Inside a smoker's cooking chamber, two loose floor plates and a sliding food shelf are pulled out by a gloved hand. All three use this handle: 600 a year.

- On the floor plates it stands on 6 mm steel, welded midway between rows of holes. The sound places for its feet are 85 mm either side of the plate's centre line. The heavier plate weighs 11 kg and is lifted by the handle alone.
- On the shelf it is welded to the front rod. From that rod's face to the closed door there are 60 mm.
- Pulling out the loaded shelf takes about 110 N.
- It lives in smoke and grease at around 125 °C, hotter near the fire, above food.

The feet have to land 170 mm apart, centre to centre, and the shelf allows 60 mm of reach. A U of 12 mm mild steel rod fits both: it stands out 55 mm overall and leaves an opening of 158 x 43 mm for a gloved hand.

Lifting the 11 kg plate puts 110 N on the crossbar: 110 x 170 / 4 / 170 mm³ = 28 MPa with the ends taken as free. The rod's thickness is there for the grip and for a sound weld at each foot.

Both corners are bent to an 18 mm centre-line radius, so the inside radius equals the rod's diameter and the bend does not flatten. The ends are cut square to stand on the plate. I leave the steel bare and oil it, since paint has no place above food.

The part in CadQuery (millimetres):

```python
"""Pull handle."""

import cadquery as cq

ROD = 12
ROD_BEND_R = 18
PULL_W, PULL_H = 170, 49
r = ROD_BEND_R
d = ROD

path = (
    cq.Workplane("XY")
    .moveTo(0, -PULL_W / 2)
    .lineTo(-PULL_H + r, -PULL_W / 2)
    .tangentArcPoint((-PULL_H, -PULL_W / 2 + r), relative=False)
    .lineTo(-PULL_H, PULL_W / 2 - r)
    .tangentArcPoint((-PULL_H + r, PULL_W / 2), relative=False)
    .lineTo(0, PULL_W / 2)
)

rod = cq.Workplane("ZY", origin=(0, -PULL_W / 2, 0)).circle(d / 2).sweep(path)

result = rod
```
